At the foot of its back a reception robot has a small panel with everything for power; it sits in a 132.6 x 66.6 mm pocket with 8.3 mm corners, over a 120 x 42 mm opening, with holes for 2.9 mm screws 42 mm across and 27 mm up and down from the centre. Seen from behind, from that centre, it carries two live charging contacts 54 x 10 mm, 11 mm above and below, each with M3 screws 21 mm to either side and a 6.3 mm wide blade that passes inward 31 mm to the right; a snap-in switch for a 19.2 x 12.9 mm hole 47 mm to the left, whose catches grip 3 mm behind its rim; a 16 mm threaded charging socket 47 mm to the right; and an infrared receiver's two 5 mm eyes, 8 mm each side. The dock presses with about 20 N, at 29.4 V and 8 A, 1,000 robots a year.

Two live contacts lie directly on this panel, so it must insulate. It must also not feed a fire, as 29.4 x 8 = 235 W passes the contacts with nobody by. All its parts mount on a flat face, so a flat plate is enough: 3 mm sheet of flame-retardant ABS, UL 94 V-0, routed, with no mould to pay for at 1,000 a year. A laser would melt the edges and give off hydrogen cyanide. A 1.5 mm cutter leaves 0.75 mm radii in the corners of the switch's hole, which the switch doesn't reach. The switch's catches settle the 3 mm.

The plate is 132 x 66 mm with 8 mm corners, 0.3 mm clear of the pocket all round. It rests on the pocket's rim above and below the 42 mm opening. The dock's 20 N in the middle gives 20 x 42/4 = 210 N mm. Over the contacts' 54 mm length that is 210/81 = 2.6 MPa before allowing for the holes, which ABS carries easily.

Each blade has its own slot, 4.5 x 8 mm, wide enough for its bend, so the current needn't pass the screws. The socket's hole is 16.2 mm and the eyes' holes are 5.5 mm. Screw holes are 3.3 mm.

The model, in FreeCAD:

```python
"""Dock panel, in the robot's coordinates: x to its left (also left as seen from behind), y to the back, z up from the floor.

The panel's centre is at x = 0, z = 122, and its inner face at y = 202.
"""

import FreeCAD as App
import Part
from FreeCAD import Vector


def both(*spots):
    """The spots and their mirror images about the centre line."""
    return [(way * x, *rest) for x, *rest in spots for way in ((1, -1) if x else (1,))]


def four(x, y, about=(0, 0)):
    return [(about[0] + a * x, about[1] + b * y) for b in (-1, 1) for a in (1, -1)]


TAP_CLEAR = 3.3
DOCK_Z, DOCK_SIZE, DOCK_Y, DOCK_T, DOCK_SCREWS = 122, (132, 66), 202, 3, (42, 27)
CONTACT_PITCH = 22
CONTACT_SCREW_X = 21
DOCK_PORT_X = 47
TAB_X = 31
TAB_WIDTH = 6.3
EYE_X = 8
EYE_D = 5


def block(x, z, width, height, radius=0, over=0):
    """A block centred on x and z, as thick as the panel and over more on each side, with its corners rounded."""
    box = Part.makeBox(width, DOCK_T + 2 * over, height, Vector(x - width / 2, DOCK_Y - over, z - height / 2))
    if not radius:
        return box
    return box.makeFillet(radius, [e for e in box.Edges if e.BoundBox.YLength > DOCK_T / 2])


def holes(spots, d):
    """Rods to drill the panel with, square to it and right through."""
    return [Part.makeCylinder(d / 2, DOCK_T + 2, Vector(x, DOCK_Y - 1, z), Vector(0, 1, 0)) for x, z in spots]


DOCK_MOUNTS = four(*DOCK_SCREWS, (0, DOCK_Z))
CONTACT_LEVELS = (DOCK_Z + CONTACT_PITCH / 2, DOCK_Z - CONTACT_PITCH / 2)

plate = block(0, DOCK_Z, *DOCK_SIZE, 8)
cutters = [block(DOCK_PORT_X, DOCK_Z, 19.2, 12.9, over=1)]  # snap-in rocker switch
cutters += holes([(-DOCK_PORT_X, DOCK_Z)], 2 * 8.1)  # GX16 socket
cutters += [block(1 - TAB_X, z, 4.5, TAB_WIDTH + 1.7, 0.8, over=1) for z in CONTACT_LEVELS]
cutters += holes(DOCK_MOUNTS + four(CONTACT_SCREW_X, CONTACT_PITCH / 2, (0, DOCK_Z)), TAP_CLEAR)
cutters += holes(both((EYE_X, DOCK_Z)), EYE_D + 0.5)

result = plate.cut(cutters)
Part.show(result)
```
